- Holds the bearing at the unpowered end of a camera's tilt axis, on one ear of a bent sheet-metal yoke. Datum: the ear's inner face; distances run along the axis toward the camera.
- Ear: four M3 screws on a 22 mm circle, through 4 mm holes that leave room to shift sideways.
- Bearing: 6800, 10 x 19 x 5 mm, inner ring 12.9 mm outside.
- The camera's 10 mm journal comes in from a flange whose face is at 17.5 mm. Its tip is at 11 mm.
- Bending error puts the ear up to 1 mm nearer the camera or farther away; the housing must still fit.
- A 1.6 mm camera lead comes through the hollow journal and leaves sideways, through a bush, between ear and bearing.
- Load: 5 N across the axis. Slow tilting only. 100 a year.

With only 5 N to carry, fit decides this part rather than strength. It is turned from 6061 aluminium, so the bearing's seat is square to the mounting face.

The length is 16 mm. That leaves 1.5 mm to the camera's flange, so the housing can slide along the journal and be screwed down where it finds itself. The bearing sits at the camera end in a 5 mm deep seat, bored 18.995 mm for a light press. Behind it the bore narrows to 16 mm, which backs the outer ring and clears the inner one.

An outside of 28 mm leaves 1.5 mm of wall on both sides of the M3 threads. Their drillings stop at 9 mm, 2 mm short of the bearing's seat.

One 8 mm hole through the side, centred 5.5 mm from the ear, takes the lead's bush. It lies midway between two screws and ends before the bearing.

The model, in OpenSCAD:

```openscad
// Idler housing.

$fn = 96;
eps = 0.01;

BEARING_PRESS = 0.005;
GIMBAL_MOTOR_L = 22;
FACE_PCD = 22;
IDLER_BEARING = [10, 19, 5, 12.9];  // 6800
TRUNNION_T = 4.5;
IDLER_D = 28;
IDLER_BORE = 16;
IDLER_WIRE_D = 8;
IDLER_WIRE_Z = 5.5;
IDLER_FLOAT = 1.5;
IDLER_L = GIMBAL_MOTOR_L - TRUNNION_T - IDLER_FLOAT;

IDLER_THREAD = 7;
IDLER_DRILL = 9;

outside = IDLER_BEARING[1] - BEARING_PRESS;
width = IDLER_BEARING[2];

// A round cutter from z0 up to z1, open at z0.
module bore(d, z0, z1) {
    translate([0, 0, z0 - eps])
        cylinder(d = d, h = z1 - z0 + eps);
}

module housing() {
    difference() {
        rotate_extrude()
            polygon([
                [IDLER_BORE / 2, 0],
                [IDLER_D / 2, 0],
                [IDLER_D / 2, IDLER_L - 0.5],
                [IDLER_D / 2 - 0.5, IDLER_L],
                [outside / 2 + 0.3, IDLER_L],
                [outside / 2, IDLER_L - 0.3],
                [outside / 2, IDLER_L - width],
                [IDLER_BORE / 2, IDLER_L - width]
            ]);

        for (a = [45, 135, 225, 315])
            rotate([0, 0, a])
                translate([FACE_PCD / 2, 0, 0]) {
                    bore(3, 0, IDLER_THREAD);
                    bore(2.5, 0, IDLER_DRILL);
                }

        translate([0, 0, IDLER_WIRE_Z])
            rotate([0, 90, 0])
                bore(IDLER_WIRE_D, 0, IDLER_D);
    }
}

housing();
```
